A toothed belt turns a robot's tool shaft through this pulley, which sits on a rotating nut. Heights are from the nut's end face. The belt has 5 mm round teeth, is 30 mm wide and runs from 9 below to 21 above; an 18-tooth pinion with two flanges drives it, and the pulley must turn at 3/10 of the pinion's speed. The nut's head is 54 mm across with six M4 threads on a 47 mm circle. Around it lies a fixed bearing flange, 72 mm across, whose screw heads reach to 3 below. From above, a fixed cup 80 mm across comes down to 5.5 above, and a 34 mm sleeve passes through the middle. Peak torque is 49 N m, in a dry housing; 600 a year.

The ratio gives 18 × 10 / 3 = 60 teeth, 94.4 mm over the tips. Aluminium bar can be bought with the teeth already cut, so the blank is sawn off and only the inside is turned. An anodised layer guards the teeth against wear. The pinion's flanges guide the belt, so this pulley has none. It is 31 mm long for the 30 mm belt.

Fixed parts reach in from both ends, so the section is a thin web between two 82 mm recesses. They leave 1 mm round the 80 mm cup and a 4 mm rim under the tooth grooves. The web is 4 mm thick over the nut, which leaves 1.5 mm to the cup, so its six screws are countersunk. Below, it clears the bearing's screw heads by 1 mm. A 2 mm deep seat centres it on the nut's head, and a 36 mm bore passes the sleeve.

CAD program (CadQuery, mm):

```python
"""J4 pulley. The pinion's two flanges guide its belt. z = 0 is the pulley's lower end, 9.5 below the nut's end face."""

import math
import cadquery as cq

LEAD_IN = 0.5
M4_CLEAR = 4.5  # clearance hole
SUNK_HEAD = 9  # ISO 10642 M4
BELT_PITCH = 5
BELT_LAND = 0.57
GROOVE = (1.7, 2.16, 0.55)
J4_SECOND_WIDTH, J4_SECOND_BIG, J4_SECOND_Z = 30, 60, 356
BELT_PLAY = 0.5
SPLINE_SEAT_Z = 352
SPLINE_POCKET = 36
NUT_HEAD, NUT_HEAD_H, NUT_HEAD_BOLTS, NUT_PILOT_H = 54, 13, 47, 2  # the head that carries a pulley; its height above the flange's underside
J4_PULLEY_RIM = 82
J4_WEB_T = 4


def polar(r, angle):
    return r * math.cos(math.radians(angle)), r * math.sin(math.radians(angle))


def seat(d, z, deep):
    """The room of a round seat with its lead-in, from z down by deep (up, if negative)."""
    s = math.copysign(1, deep)
    profile = [(0, z), (d / 2 + LEAD_IN, z), (d / 2, z - s * LEAD_IN), (d / 2, z - deep), (0, z - deep)]
    return cq.Workplane("XZ").polyline(profile).close().revolve(360, (0, 0, 0), (0, 1, 0))


def pitch_r(teeth):
    return teeth * BELT_PITCH / (2 * math.pi)


def tip_r(teeth):
    return pitch_r(teeth) - BELT_LAND


def toothed(teeth):
    """A pulley's outline: HTD 5M grooves with rounded tips, the first toward +x."""
    (r, deep, round_r), tip = GROOVE, tip_r(teeth)
    bottom, rounds = tip - deep + r, tip - round_r
    half = math.degrees(math.acos((bottom ** 2 + rounds ** 2 - (r + round_r) ** 2) / (2 * bottom * rounds)))
    outline = cq.Workplane("XY").moveTo(*polar(tip, -half))
    for angle in [360 * k / teeth for k in range(teeth)]:
        centre = cq.Vector(*polar(bottom, angle))
        lips = [cq.Vector(*polar(rounds, angle + side * half)) for side in (-1, 1)]
        tips = [lip * (tip / rounds) for lip in lips]
        flanks = [centre + (lip - centre) * (r / (r + round_r)) for lip in lips]
        middles = [lip + (a + b - lip * 2).normalized() * round_r for a, b, lip in zip(tips, flanks, lips)]
        outline = (
            outline
            .threePointArc(middles[0], flanks[0])
            .threePointArc(polar(tip - deep, angle), flanks[1])
            .threePointArc(middles[1], tips[1])
            .threePointArc(polar(tip, angle + 180 / teeth), polar(tip, angle + 360 / teeth - half))
        )
    return outline.close()


J4_PULLEY_Z, J4_PULLEY_H = J4_SECOND_Z - BELT_PLAY, J4_SECOND_WIDTH + 2 * BELT_PLAY
J4_WEB = [SPLINE_SEAT_Z + NUT_HEAD_H - J4_PULLEY_Z + up for up in (-NUT_PILOT_H, 0, J4_WEB_T)]  # underside, the face on the nut, top

pulley = (
    toothed(J4_SECOND_BIG).extrude(J4_PULLEY_H)
    .cut(seat(J4_PULLEY_RIM, 0, -J4_WEB[0]))
    .cut(seat(NUT_HEAD, J4_WEB[0], -NUT_PILOT_H))
    .cut(seat(J4_PULLEY_RIM, J4_PULLEY_H, J4_PULLEY_H - J4_WEB[2]))
    .cut(cq.Workplane("XY").circle(SPLINE_POCKET / 2).extrude(J4_PULLEY_H))
)
pulley = (
    pulley.copyWorkplane(cq.Workplane("XY", origin=(0, 0, J4_WEB[2])))
    .polarArray(NUT_HEAD_BOLTS / 2, 0, 360, 6)
    .cskHole(M4_CLEAR, SUNK_HEAD, 90)
)

result = pulley
```
